On a robot's elbow a cable loom 29.5 mm thick climbs the side of the gear casing and must be led over its top without rubbing. From the roll axis, with x forward from the elbow axis, y sideways and z up, the bracket that does this is held by two M6 screws in the casing's side face at y = −150, at x = 129 and 162, z = 83, and has to hold the loom's centre at x = 215, y = −109, z = 159, running along x. The loom comes up outside that face and turns in over the casing, its centre passing x = 288, y = −162, z = 122 and then x = 258, y = −118, z = 153. A flat plate passes overhead at z = 185, about 2 kg of loom tugs at the bracket whenever the elbow moves, there is weld spatter about, and 1,000 are wanted each year.

The loom has to hang between the casing and the plate overhead, so I bring the bracket up the side and fold it once, inward over the loom. The fold's underside lies at z = 175. The loom, with its top at about 174, is tied up against it, and the upper face at z = 180 stays 5 mm below the plate.

Laser-cut steel, 5 mm thick, with one 90° bend needs no tooling of its own, and it is stiff enough on two screws 33 mm apart. Two 6 mm holes, at x = 190 and 215, take the tie. A tongue forward to x = 283, where the loom turns in, would stand in the loom's way: the loom's centre crosses the bracket's plane at about x = 281, z = 129, only 3 mm ahead of such a tongue's edge, so the tongue would run some 12 mm into the loom. The upright therefore has none. Its front edge runs straight up at x = 232, and clears the loom by more than 20 mm.

The bend radius is 7.5 mm and the corners are rounded. The piece is tumbled before powder coating, so that no sharp edge meets the loom's sleeve.

The model, in CadQuery:

```python
"""Top guide. x is the brief's x, y is the brief's z, and z counts outward from the casing's side face, toward the brief's -y."""

import math
import cadquery as cq

CLEAR = {6: 6.6}
GUIDE_THICK = 5
GUIDE_RADIUS = 7.5

k = 0.43
allowance = math.radians(90) * (GUIDE_RADIUS + k * GUIDE_THICK)
bend_at = 167.5
outer_radius = GUIDE_RADIUS + GUIDE_THICK
outer_face = bend_at + outer_radius


def folded(y):
    """The height, after the bend, of what lies at y in the flat."""
    return bend_at + allowance - GUIDE_RADIUS - y


# The bent sheet, from its side profile
piece = (
    cq.Workplane("YZ", origin=(113, 0, 0))
    .moveTo(134, 0)
    .lineTo(bend_at, 0)
    .tangentArcPoint((GUIDE_RADIUS, -GUIDE_RADIUS))
    .lineTo(bend_at + GUIDE_RADIUS, folded(232))
    .lineTo(outer_face, folded(232))
    .lineTo(outer_face, -GUIDE_RADIUS)
    .tangentArcPoint((-outer_radius, outer_radius))
    .lineTo(134, GUIDE_THICK)
    .close()
    .extrude(232 - 113)
)

# The tongue that is bolted to the casing
tongue = cq.Workplane("XY").box(173 - 121, 134 - 73, GUIDE_THICK, centered=False).translate((121, 73, 0))
piece = piece.union(tongue)

# Rounded corners
piece = (
    piece.edges("|Z and <Y").fillet(4)
    .edges("|Z").edges(cq.selectors.BoxSelector((172, 133, -1), (233, 135, GUIDE_THICK + 1))).fillet(4)
    .edges("|Z").edges(cq.selectors.BoxSelector((112, 133, -1), (122, 135, GUIDE_THICK + 1))).fillet(3)
    .edges("|Y and <Z").fillet(5)
)

# Holes in the tongue and in the flange
bolt_holes = (
    cq.Workplane("XY")
    .pushPoints([(129, 83), (162, 83)])
    .circle(CLEAR[6] / 2)
    .extrude(GUIDE_THICK)
)
flange_holes = (
    cq.Workplane("XZ", origin=(0, outer_face, 0))
    .pushPoints([(190, folded(215)), (215, folded(215))])
    .circle(6 / 2)
    .extrude(GUIDE_THICK)
)

result = piece.cut(bolt_holes).cut(flange_holes)
```
